The tail of our robot car's floor is too thin for rough handling and needs strengthening from below. Measure from the ground midway between the axles, x forward, in mm.

The floor is 1.9 thick 5052, underside at z 26. Its half-width is 13.5 from x −106 to −99, 18.5 from x −90 to −78, and 40 from x −64 to −53.5; ahead of that it is full width. Behind x −106 it widens to 30 and ends in two upturned lugs, with their rear face at x −120.5. A bearing bracket above it pulls up with 83 N at x −107. A rocking axle swings close beside the tongue, so don't project past those edges. The existing M3 × 8 screws come from below, through the floor and a bracket's 1.9 foot into clinch nuts 1.5 high, at x −45, y ±7 and ±40, and at x −115, y ±7; the last two need 1.2 of fore-and-aft adjustment. Stay above z 20 for ground clearance, and behind x −39, where the battery tray starts. Indoors, 2,000 a year.

At the 37 mm waist, 83 N acts about 29 mm away. One 1.9 mm leaf has a section modulus of 37 × 1.9²/6 = 22 mm³, which gives 109 MPa. Width is closed off by the axle, so I add thickness: a second flat leaf of the same 1.9 mm 5052 under the first, which halves the stress even if the two slide on each other.

A folded rib would be stiffer, but it costs ground clearance and a bend. The flat blank takes only 1.9 mm, down to z 24.1, and comes straight off the laser.

The outline follows the tongue. Ahead of x −53.5 it widens to 91 mm, so that all four front screws clamp it and carry the load into the broad floor. Those holes are 3.4 mm round; the rear pair are slots 4.6 mm long. No new fasteners are needed: three 1.9 mm leaves and the nut take 7.2 mm of the 8 mm screws.

The model, in CadQuery:

```python
"""Tongue doubler."""

import cadquery as cq

FRAME = 1.9
SKIN = 1.52
CLEAR = {2: 2.2, 2.5: 2.8, 3: 3.4, 4: 4.3}  # clearance holes
SLOT_PLAY = 1.2  # of screw holes that take up the tolerance of bends
AXLE_X = 80
FLOOR_Z = 26
TUB_REAR = -55.5
FLOOR_REAR = TUB_REAR + 2  # where the floor's full width begins
TONGUE_HALF, TONGUE_WAIST, TONGUE_ROOT = 13.5, 18.5, 40  # half widths: at the tail, at the waist, at the root
TONGUE_EDGE = ((-99, -TONGUE_HALF, 6), (-90, -TONGUE_WAIST, 6), (-78, -TONGUE_WAIST, 6), (-64, -TONGUE_ROOT, 3))
FOOT_SCREW_X = 35
FOOT_SCREW_Y = 7
FOOT_EDGE = 5.5
TAIL_X = -122
SIDES = (1, -1)

BULKHEAD_HOLES = [(FOOT_SCREW_X - AXLE_X, s * y) for y in (FOOT_SCREW_Y, TONGUE_ROOT) for s in SIDES]
FOOT_HOLES = [(-FOOT_SCREW_X - AXLE_X, s * FOOT_SCREW_Y) for s in SIDES]

t, half, rear, front = FRAME, TONGUE_ROOT + FOOT_EDGE, TAIL_X + SKIN, FOOT_SCREW_X - AXLE_X + FOOT_EDGE - 0.5

# Corners (x, y, r) of one half, rounded by r
corners = [(rear, -TONGUE_HALF, 3), *TONGUE_EDGE, (FLOOR_REAR, -TONGUE_ROOT, 2), (FLOOR_REAR, -half, 2), (front, -half, 3)]

doubler = (
    cq.Workplane("XY", origin=(0, 0, FLOOR_Z - t))
    .polyline([(rear, 0), *[(x, y) for x, y, r in corners], (front, 0)])
    .close()
    .extrude(t)
)
for x, y, r in corners:
    doubler = doubler.edges(cq.selectors.NearestToPointSelector((x, y, FLOOR_Z - t / 2))).fillet(r)

doubler = doubler.mirror("XZ", union=True)
doubler = doubler.faces(">Z").workplane(origin=(0, 0, 0)).pushPoints(BULKHEAD_HOLES).hole(CLEAR[3])

# Holes drawn out fore and aft
doubler = (
    doubler.faces(">Z")
    .workplane(origin=(0, 0, 0))
    .pushPoints(FOOT_HOLES)
    .slot2D(CLEAR[3] + SLOT_PLAY, CLEAR[3])
    .cutThruAll()
)

result = doubler
```
